- Job: closes the open back of a 1,400 mm rack power strip and carries its hanging buttons.
- Datum: bottom end, on the centreline (x, y in mm).
- Body: 52 wide, with flat rear lips 34 apart. Tapped M3 holes at x ±20.5, every 220 from y 40 to 1,360.
- End plates: tapped M3 holes at (0, 11) and (0, 1,389).
- Mounting lugs lie flat on the outside at both ends. Their M4 screws pass through at x ±9, y 11 and 1,389, into nuts in the end plates.
- Hanging buttons: press-in M4 nuts, 5.4 hole, at (0, 77.7) and (0, 1,322.3).
- Earth: press-in M4 stud, 4.0 hole, at (10, 1,360), on bare metal.
- Loads: the strip's 3.3 kg and a 60 N pull on the buttons.
- Dry room, 45 °C; people handle the edges.
- 20,000 a year.

All the neighbours lie in one plane, so the cover is a flat sheet without bends, punched from DC01 steel and powder coated with the earth point masked.

At 51 mm it is 0.5 mm narrower than the body on each side, so its edges don't stand out. The sheet is 1.2 mm thick because the cone of an M3 flat head is (5.4 - 3)/2 = 1.2 mm high: the 16 screws sit flush, and the lugs can lie flat over the end ones. Their countersinks open from a 3.7 mm hole to 5.4 mm.

The lug screws get 4.5 mm clearance holes, since their nuts are in the end plates. The button nuts and the earth stud are pressed into plain round holes. All outside edges are rounded to 0.3 mm before coating, for hands and for the powder. How far the sheet gives under the 60 N pull is to be tested.

The part in CadQuery (millimetres):

```python
"""Rear cover. Its inner face lies at z = 0."""

import cadquery as cq

WIDTH = 52
HEIGHT = 1400
SHEET = 1
PLATE = 1.2
COVER_WIDTH = WIDTH - SHEET
EDGE_BREAK = 0.3  # the sheared edges of body and cover are brushed round before coating
COVER_SCREWS = [(x, HEIGHT / 2 + 220 * n) for x in (-20.5, 20.5) for n in range(-3, 4)]
LUG_SCREW_X, LUG_SCREW_IN, LUG_HOLE = 9, 11, 4.5
LUG_SCREWS = [(x, y) for x in (-LUG_SCREW_X, LUG_SCREW_X) for y in (LUG_SCREW_IN, HEIGHT - LUG_SCREW_IN)]
END_SCREWS = [(0, y) for y in (LUG_SCREW_IN, HEIGHT - LUG_SCREW_IN)]  # they hold the end plates with the lugs off
RACK_UNIT = 44.45
HANGERS = [(0, HEIGHT / 2 + side * 14 * RACK_UNIT) for side in (-1, 1)]  # rack keyholes 28 U apart
CLINCH = {4: (5.4, 7.9), 5: (6.4, 8.7)}  # hole and body of the clinch nuts
STUD = (4, 15)
COVER_STUD = (10, HEIGHT - 40)
SINK = {2.5: (4.4, 3), 3: (5.4, 3.7), 4: (7.5, 5.1)}  # head and hole of the undercut flat-head screws

cover = (
    cq.Workplane("XY", origin=(0, 0, -PLATE))
    .box(COVER_WIDTH, HEIGHT, PLATE, centered=(True, False, False))
    .edges()
    .fillet(EDGE_BREAK)
)
for places, size in ((LUG_SCREWS, LUG_HOLE), (HANGERS, CLINCH[4][0]), ([COVER_STUD], STUD[0])):
    cover = cover.faces(">Z").workplane(origin=(0, 0, 0)).pushPoints(places).hole(size)

# seen from the outer face, y runs the other way
cover = (
    cover.faces("<Z")
    .workplane(origin=(0, 0, -PLATE))
    .pushPoints([(x, -y) for x, y in COVER_SCREWS + END_SCREWS])
    .cskHole(SINK[3][1], SINK[3][0], 90)
)

result = cover
```
